- Long bottom member of a diffusion furnace's cabinet; one lies at the front, one at the rear. 40 a year.
- Datum: left end and underside, which is 6 mm above the ground.
- Ends: it fits between members 1,870 mm apart and 40 mm deep. Foot plates join its inner side there.
- Top: a 4 mm floor plate laps onto it 50 mm above the datum. Floor and switchgear weigh about 110 kg; count half, 540 N, spread along one sill.
- Front: two covers of about 4 kg stand on it by tabs 6 mm wide and 1.5 mm thick. These reach 9.5 mm behind the outer face at x = 57.5, 857.5, 1,012.5 and 1,812.5 mm, with their undersides 30 mm up.
- Rear: two removable 1.5 mm panels have 4.5 mm holes at x = 35, 835, 1,035 and 1,835 mm, 40 mm up.
- Indoors, dry.

Front and rear need different holes, but in opposite walls. So one piece carries both: tab holes in one side wall, panel threads in the other. Whichever set isn't used faces inward.

It is S235 box tube, 40 × 50 × 3 mm, sawn to 1,870 mm, drilled, welded into the frame and painted with it.

The 3 mm wall is there for the M4 threads: at 0.7 mm pitch it gives four turns, where 2 mm would give under three. Bending under the floor asks for less. 540 N × 1.87 m / 8 = 126 N·m, which is under 20 N/mm².

Each cover tab drops into a plain 8 mm drilled hole, centred 32.5 mm up. At the tab's underside, 2.5 mm below that centre, the hole is still 2√(4² − 2.5²) = 6.2 mm wide. The 6 mm tab therefore sits low in the hole and is located sideways too, without a milled slot.

CAD program (CadQuery, mm):

```python
"""Furnace sill."""

import cadquery as cq

BOX, RAIL_H, BOX_WALL = 40, 50, 3  # frame tube
FOOT_H = 6
STATION_L = 2440
BAY = 915  # between stiles; also a cabinet door's opening
BAY_PITCH = BAY + BOX
COVER_H = 382
COVER_Z = 230
COVER_SCREW = 184
COVER_TAB_X = 400
COVER_TAB_HOLE = 8
FURNACE_X, SCAVENGER_BAY, HEATER_BAY = STATION_L, 220, 2 * BAY + BOX
BAY_X = FURNACE_X + SCAVENGER_BAY + 2 * BOX
HEATER_X = BAY_X + HEATER_BAY / 2
FURNACE_COVER_XS = [HEATER_X - BAY_PITCH / 2, HEATER_X + BAY_PITCH / 2]
REAR_PANEL_XS = (-500, 500)
REAR_PANEL_SCREW = 400
REAR_PANEL_SCREW_XS = [x + s * REAR_PANEL_SCREW for x in REAR_PANEL_XS for s in (-1, 1)]


def both(half):
    return (-half, half)


LOW_SCREW_UP = COVER_Z - COVER_SCREW - FOOT_H


def box_tube(length, w, h, wall=BOX_WALL):
    """Tube along x, with its low corner at the origin."""
    bore = (
        cq.Workplane("XY", origin=(0, wall, wall))
        .box(length, w - 2 * wall, h - 2 * wall, centered=False)
        .edges("|X")
        .fillet(0.5 * wall)
    )
    return (
        cq.Workplane("XY")
        .box(length, w, h, centered=False)
        .edges("|X")
        .fillet(1.5 * wall)
        .cut(bore)
    )


def holes(d, span, spots):
    """Cylinders along y over span; spots are x and z."""
    return (
        cq.Workplane("XZ", origin=(0, span[1], 0))
        .pushPoints(spots)
        .circle(d / 2)
        .extrude(span[1] - span[0])
    )


def tab_seats(middles):
    return holes(
        COVER_TAB_HOLE,
        (0, BOX_WALL),
        [(m + x, COVER_Z - COVER_H / 2 - FOOT_H - 0.5) for m in middles for x in both(COVER_TAB_X)],
    )


sill = (
    box_tube(HEATER_BAY, BOX, RAIL_H)
    .cut(holes(4, (BOX - BOX_WALL, BOX), [(HEATER_BAY / 2 + x, LOW_SCREW_UP) for x in REAR_PANEL_SCREW_XS]))
    .cut(tab_seats([x - BAY_X for x in FURNACE_COVER_XS]))
)

result = sill
```
